- One side of the fork at a robot's elbow, and the side that locates the joint axially.
- Datum: elbow axis; x along the arm, mm. The upper arm is an 80 mm square tube that ends between x -164 and -196, as its end is mitred. The plate's inner side lies on the tube's flank, 40 from the arm's mid-plane.
- A 35 mm shaft fills the bore, but ends 1.5 short of the outer side. Its screw draws a bearing spacer of 64 diameter against the inner side, and a cap against the outer side. The spacer's seat must be at 41 from the mid-plane, and square to the shaft.
- Load: about 6 kN along the arm, and 250 N sideways.
- 200 a year, dry hall.

The sideways load bends the plate about its thin axis. From the tube's end, 250 N on up to 196 mm gives 49 N m; a section of 76 x 20 mm has 5.1 cm³, so the stress is about 10 MPa and the plate stays stiff.

The plate is 76 mm wide, just inside the tube's 80, and runs back 257 mm so that at least 61 mm laps the tube for welding. Its end is round, with a 38 mm radius, which leaves 20 mm of steel about the bore.

I plasma-cut it from S235 with a small bore. Welding will tilt it, so the real seat is made afterwards: the inner side is milled 1 mm deep, which brings it to 41 mm, and the 35 mm bore is cut in line with the other side of the fork. On the plate's centre line the milled area reaches 33 mm behind the axis, just past the spacer's 32; at the edges it reaches 61 mm.

The part in CadQuery (millimetres):

```python
"""Fork plate. z = 0 is the inner side as welded, 40 from the arm's mid-plane; z points outward."""

import cadquery as cq

PLATE = 20
BEARING = {"GE15": (15, 26, 9), "GE25": (25, 42, 16), "CRBH3510": (35, 60, 10), "6205": (25, 52, 15), "32907": (35, 55, 14), "61814": (70, 90, 10), "61824": (120, 150, 16)}
LEAD = 0.5
FACED = 1  # depth that is milled off the inner side once the arm is welded
FORK_W = 76
FORK_L = 257
FORK_CUTTER = 125
FORK_CUTTER_R = 53


def under(z=0):
    """The plane at height z, looking down; its x and y are the piece's x and -y."""
    return cq.Plane((0, 0, z), (1, 0, 0), (0, 0, -1))


def seat(body, plane, places, d):
    """A fitting bore with its lead-in."""
    return body.copyWorkplane(cq.Workplane(plane)).pushPoints(places).cskHole(d, d + 2 * LEAD, 90)


plate = (
    cq.Workplane("XY")
    .moveTo(0, -FORK_W / 2)
    .threePointArc((FORK_W / 2, 0), (0, FORK_W / 2))
    .lineTo(-FORK_L, FORK_W / 2)
    .lineTo(-FORK_L, -FORK_W / 2)
    .close()
    .extrude(PLATE)
)
plate = plate.cut(cq.Workplane("XY").center(FORK_W / 2, 0).rect(FORK_W, FORK_W).extrude(FACED))
for s in (1, -1):
    plate = plate.cut(cq.Workplane("XY").center(0, s * FORK_CUTTER_R).circle(FORK_CUTTER / 2).extrude(FACED))
plate = seat(plate, under(FACED), [(0, 0)], BEARING["32907"][0])

result = plate
```
